A formed ABS tray, 3 mm thick, must be held down from below, with nothing showing on its top. We want a small post under it at each corner, 800 a year in all.

Take the underside of the tray as datum and measure downward. A plastic pan lies below, its inner face at 20 mm; it is 3 mm thick and has a 5.5 mm hole on the post's axis. An M4 x 12 screw comes up through it. The post stands in the corner of a window in a metal frame: two straight edges, each 11 mm from the axis, joined by an 11 mm radius.

The tray is taken off for repairs, so the thread must stand repeated use. Allow for a 150 N upward pull on one post, when somebody lifts the robot by its tray.

With nothing allowed through the tray's top, the post has to be bonded to its underside. I make it of ABS, like the tray, so one cement suits both faces.

It is turned from rod: faced, chamfered, drilled and parted off at 20 mm. At that length it fills the space from tray to pan, so the screw clamps the pan against solid plastic and can't pull the tray down.

The diameter is 20 mm, which leaves 1 mm to the frame's edges and corner. It also gives the bond about 295 mm² round the bore; a pull of 150 N is then 0.5 MPa.

A thread cut in ABS would wear with repeated use. The 5 mm bore therefore takes a brass M4 insert 8 mm long at the lower end, and the screw reaches 9 mm in. The bore runs right through, so the screw's tip has room. A 1 mm chamfer at the lower edge guides the post into the window.

The part in FreeCAD (millimetres):

```python
"""Tray boss. z = 0 is its lower end, on the pan; the tray's underside is at z = 20."""

import FreeCAD as App
import Part
from FreeCAD import Vector

SHELL = 3  # wall of the large formed covers
PAN_Z = 690
TRAY_Z = 720
TRAY_RECESS = 4
FRAME_TOP = TRAY_Z - TRAY_RECESS - SHELL
BOSS_D, BOSS_L, INSERT = 20, FRAME_TOP - PAN_Z - SHELL, (5, 8)  # the tray's bosses stand in the frame's four outer window corners

boss = Part.makeCylinder(BOSS_D / 2, BOSS_L)
boss = boss.makeChamfer(1, [e for e in boss.Edges if abs(e.CenterOfMass.z) < 0.01])
boss = boss.cut(Part.makeCylinder(INSERT[0] / 2, BOSS_L + 2, Vector(0, 0, -1)))

result = boss
Part.show(result)
```
